- Job: the fixed inner arm of a spraying drone. It carries two rotors, and leads their wires and cooling air.
- Datum: craft's centre, x outward along the arm.
- Inner support: two clamp cradles, 8 mm wide, bored 31.75 mm, at x = 80 and 120. A 4 mm pip stands 1.5 mm into the bore at x = 80, top and bottom.
- Outer end: a casting with a 32 mm socket from x = 295 to its shoulder at x = 340, and level 3.3 mm rivet holes at x = 306.
- Inside: two wire looms, 8.3 mm across, side by side, with room for air.
- Load: each rotor lifts 50 N at x = 694, 285 mm to its side; one may stop.
- Outdoors, in spray mist.
- 40,000 a year.

Both rotors bend the tube most at the outer cradle's edge, x = 124: 100 N x 0.57 m = 57 N m. With a 1.2 mm wall the section modulus is 848 mm³ and the stress 67 MPa. One rotor alone twists it by 50 x 0.285 = 14 N m, which adds only about 8 MPa of shear. That is little for 7075-T6, and the 29.35 mm bore leaves room for air round the looms.

Stock tube of 31.75 mm fits the cradles as drawn, so it is only sawn to 268 mm, from x = 72 to the socket's shoulder, drilled and anodised.

The holes lie where they weaken it least. The 4.1 mm hole for the pips is vertical, but at the inner cradle, where the bending has run out. The rivet holes are level, on the neutral axis. One jig drills both, so the rotors' casting sits square to the clamp.

The part in build123d (millimetres):

```python
"""Root tube."""

from build123d import *

ROOT_D, ROOT_WALL, ROOT_START = 31.75, 1.2, 72
FORK_R = 354  # from the craft's centre
FORK_SHOULDER = 14
RIVET_HOLE = 3.3
FORK_RIVET = 48
SADDLES = (80, 120)
PIP_D = 4


def axis_plane(origin, way):
    """A plane whose z points along the given way."""
    way = Vector(way).normalized()
    return Plane(origin, x_dir=(1, 0, 0) if abs(way.X) < 1e-9 else Vector(0, 0, 1).cross(way), z_dir=way)


ALONG_X = axis_plane((0, 0, 0), (1, 0, 0))


def upright(x, y, z=0):
    return Plane.XY.shift_origin((x, y, 0)).offset(z)


def across(x, z):
    return axis_plane((x, 0, z), (0, 1, 0))


def oblong(x0, x1, y0, y1, radius=0):
    return [(x0, y0, radius), (x1, y0, radius), (x1, y1, radius), (x0, y1, radius)]


def outline(points, plane=Plane.XY, inset=0):
    """A sketch through points (u, v) or (u, v, corner radius)."""
    flat = [tuple(p[:2]) for p in points]
    anticlockwise = sum(a[0] * b[1] - a[1] * b[0] for a, b in zip(flat, flat[1:] + flat[:1])) > 0
    with BuildSketch() as sketch:
        Polygon(*(flat if anticlockwise else flat[::-1]), align=None)
        for u, v, radius in (p for p in points if len(p) > 2 and p[2]):
            fillet(sketch.vertices().sort_by_distance((u, v, 0))[0], radius)
        if inset:
            offset(amount=-inset, kind=Kind.INTERSECTION)
    return plane * sketch.sketch.face()


def ring(profile, plane=Plane.XY, mode=Mode.ADD):
    """Revolves a closed profile of (radius, height) about the plane's z."""
    return revolve(outline(profile, Plane(plane.origin, plane.x_dir, -plane.y_dir)), Axis(plane.origin, plane.z_dir), mode=mode)


def boss(profile, plane=Plane.XY, mode=Mode.ADD):
    """Revolves a profile that is closed to the axis."""
    return ring([(0, profile[0][1]), *profile, (0, profile[-1][1])], plane, mode)


def bore(profile, plane=Plane.XY):
    return boss(profile, plane, Mode.SUBTRACT)


def straight(d, start, end):
    return [(d / 2, start), (d / 2, end)]


with BuildPart() as tube:
    ring(oblong(ROOT_D / 2 - ROOT_WALL, ROOT_D / 2, ROOT_START, FORK_R - FORK_SHOULDER), ALONG_X)
    bore(straight(PIP_D + 0.1, -ROOT_D, ROOT_D), upright(SADDLES[0], 0))  # for the saddles' pips, where the bending has died away
    bore(straight(RIVET_HOLE, -ROOT_D, ROOT_D), across(FORK_R - FORK_RIVET, 0))

result = tube.part
```
